Each propulsion drum of a 520 kg amphibious vehicle is held at its outer end by a fixed pin, and this part joins that pin to a strut. The datum is the pin's axis.

The pin is 20 mm in diameter. It clamps the part over a grip of 38 mm, between a shimmed shoulder and a nut tightened to 50 N m. It must not turn meanwhile, or in service. For this it has a flat 1.5 mm deep and 14 mm long, centred in the grip and facing square to the strut, on the strut's upper side.

The strut is a 38 mm square aluminium tube with a 5 mm wall, square to the pin, and can be cut to any length. The drum's bearing sits 53 mm along the pin from the middle of the grip and loads it with up to 2.55 kN in any direction across the pin. Slurry, often under water. Forty a year.

The eye has to be welded to an aluminium strut and still hold a good bore, so I mill it from 6061-T6 bar. The body is 56 x 42 x 38 mm. The 38 mm fills the pin's grip, and the 42 mm leaves a 2 mm ledge on two sides of the strut for the weld. The other two sides are flush, and fillets on the ledges alone would see about 200 MPa. So the strut's end must be bevelled all round and welded through its full 5 mm wall.

The 20 mm bore is finished to H8 with a boring head and chamfered 0.8 mm at both ends to lead the pin in. The mean bearing pressure is only 2,550 / (20 x 38) = 3.4 MPa. The offset bearing matters more: 2,550 N x 53 mm = 135 N m. If the nut's clamping took none of this, it would add 6 x 135,000 / (20 x 38²) = 28 MPa at the ends of the bore, 31 in all, which the alloy still bears easily. When the force runs along the strut, the same moment bends the strut's section at the weld to 21 MPa, and the direct load adds 4. The weld lies 30 mm from the bore's axis. A force across the strut is harder on it: the 135 N m then twists the tube to 12 MPa of shear and the load itself adds 9, together equivalent to 36 MPa of tension. Bending over the 30 mm reaches 12 MPa, but peaks in the other two walls. Beside a weld 6061 yields at about 110 MPa, so the joint holds with a factor of three.

An M10 thread runs from the upper side into the bore, so a bolt can bear on the pin's flat. The wall there is 11 mm, slightly more than the bolt's diameter. The nose has 12 mm corner radii.

CAD program (OpenSCAD, mm):

```openscad
// Strut eye. The origin is on the pin's axis, in the middle of the grip; X runs up the strut, and -Y is the strut's upper side.

$fn = 96;

STUB_D = 20;
SEAT_LEAD_IN = 0.8;
STRUT = 38;
EYE_L = 56;
EYE_NOSE = 26;
NOSE_R = 12;
LOCK_D = 10;
eps = 0.01;

module outline() {
    width = STRUT + 4;
    hull() {
        for (side = [-1, 1])
            translate([NOSE_R - EYE_NOSE, side * (width / 2 - NOSE_R)])
                circle(r = NOSE_R);
        translate([NOSE_R - EYE_NOSE, -width / 2])
            square([EYE_L - NOSE_R, width]);
    }
}

module pin_seat() {
    cylinder(h = STRUT + 2 * eps, d = STUB_D, center = true);
    for (side = [0, 1])
        mirror([0, 0, side])
            translate([0, 0, STRUT / 2 - SEAT_LEAD_IN - eps])
                cylinder(h = SEAT_LEAD_IN + 2 * eps,
                         r1 = STUB_D / 2 - eps,
                         r2 = STUB_D / 2 + SEAT_LEAD_IN + eps);
}

module eye() {
    difference() {
        linear_extrude(height = STRUT, center = true)
            outline();
        pin_seat();
        // M10 thread for the bolt that locks the pin
        rotate([90, 0, 0])
            cylinder(h = STRUT / 2 + 2 + eps, d = LOCK_D);
    }
}

eye();
```
